Design the arm that holds a two-eyed microscope and its lamp out over a wafer. Measure from the optical axis and the arm's underside, with y toward the column behind.

- **Focus block below:** 56 mm wide, from y = 126 to 183, M4 screws at (±21, 133) and (±21, 177).
- **Column:** at y = 160. Its 30 mm top washer and screw rise through the arm as it is lowered.
- **Objective tube:** a spigot of 43.95 mm, 14 mm long, from below on the axis. Two light beams go on upward, 12.5 mm either side.
- **Eye housings on top:** turn on an M8 pivot at (0, 50), against 3 mm stop pins at (±22, 26).
- **Lamp tube:** 29.95 mm across, aimed at the wafer, 141 mm below the underside on the axis. It leans back 28° from vertical.

Someone may lean on the eyepieces, 55 mm in front of the axis, with 50 N. Any shake shows in the image. We make 40 a year.

The arm overhangs its block by 156 mm, 126 mm of it up to the optical axis, so it should be stiff and simple: one bar of 6061, 60 mm wide and 26 mm thick, milled and hard anodised black. The front end is rounded about the optical axis.

The highest stress is at the lamp's hole, where 30 mm of width remains. Leaning with 50 N at a lever of 130 mm gives 6,500 N·mm on 30 x 26²/6 = 3,380 mm³, about 2 MPa. The thickness serves stiffness, not strength.

A 44 mm hole goes right through on the axis. It seats the objective tube and lets both beams pass. A 36 mm hole clears the column's washer. The lamp's 30 mm hole is bored at 28° in a set-up of its own, crossing the underside at y = 141 x tan 28° = 75 mm, between pivot and column.

Both tubes are held by M4 set screws from the side. The four mounting screws are sunk 4.5 mm, to keep their heads below the top face.

CAD program (OpenSCAD, mm):

```openscad
// Scope body.

$fn = 96;

PRESS = 0.02;  // a dowel's hole is reamed so much under size
COLLAR_H = 10.5;
COLLAR_Z = 103.5;
CHUCK_H = 11;
CHUCK_Z = COLLAR_Z + COLLAR_H;
CHUCK_TOP = CHUCK_Z + CHUCK_H;
COLUMN_Y = 160;
BLOCK_Z = 196;
BLOCK_H = 70;
SCOPE_Z = BLOCK_Z + BLOCK_H;
SCOPE_H = 26;
SCOPE_W = 60;
SCOPE_SCREWS = [for (x = [-21, 21], y = [-27, 17]) [x, y]];
NOSE_SEAT = 44;
HEAD_PIVOT = 50;
SWING_PIN = [22, 26];
LAMP_TILT = 28;
LAMP_FROM = 160;
SNOUT_D = 30;
CORNER_R = 5;
eps = 0.01;

// Holes from z0 to z1 at each of the places.
module holes(d, z0, z1, places = [[0, 0]])
    for (p = places)
        translate([p[0], p[1], z0])
            cylinder(d = d, h = z1 - z0);

// Aimed at the chuck's middle.
module lamp()
    translate([0, 0, CHUCK_TOP - SCOPE_Z])
        rotate([-LAMP_TILT, 0, 0])
            translate([0, 0, LAMP_FROM])
                children();

module plan()
    hull() {
        circle(d = SCOPE_W);
        for (side = [-1, 1])
            translate([side * (SCOPE_W / 2 - CORNER_R), COLUMN_Y + 25 - CORNER_R])
                circle(r = CORNER_R);
    }

module grub()
    rotate([0, 90, 0])
        holes(4, 0, SCOPE_W);

difference() {
    linear_extrude(height = SCOPE_H)
        plan();

    holes(NOSE_SEAT, -eps, SCOPE_H + eps);
    holes(36, -eps, SCOPE_H + eps, [[0, COLUMN_Y]]);
    holes(8, SCOPE_H - 18, SCOPE_H + eps, [[0, HEAD_PIVOT]]);
    holes(3 - PRESS, SCOPE_H - 8, SCOPE_H + eps,
          [for (side = [-1, 1]) [side * SWING_PIN[0], SWING_PIN[1]]]);

    for (c = [[4.5, -eps], [8, SCOPE_H - 4.5]])
        holes(c[0], c[1], SCOPE_H + eps,
              [for (s = SCOPE_SCREWS) [s[0], COLUMN_Y + s[1]]]);

    lamp() holes(SNOUT_D, -20, 60);

    translate([0, 0, 8]) grub();
    lamp() translate([0, 0, 15]) grub();
}
```
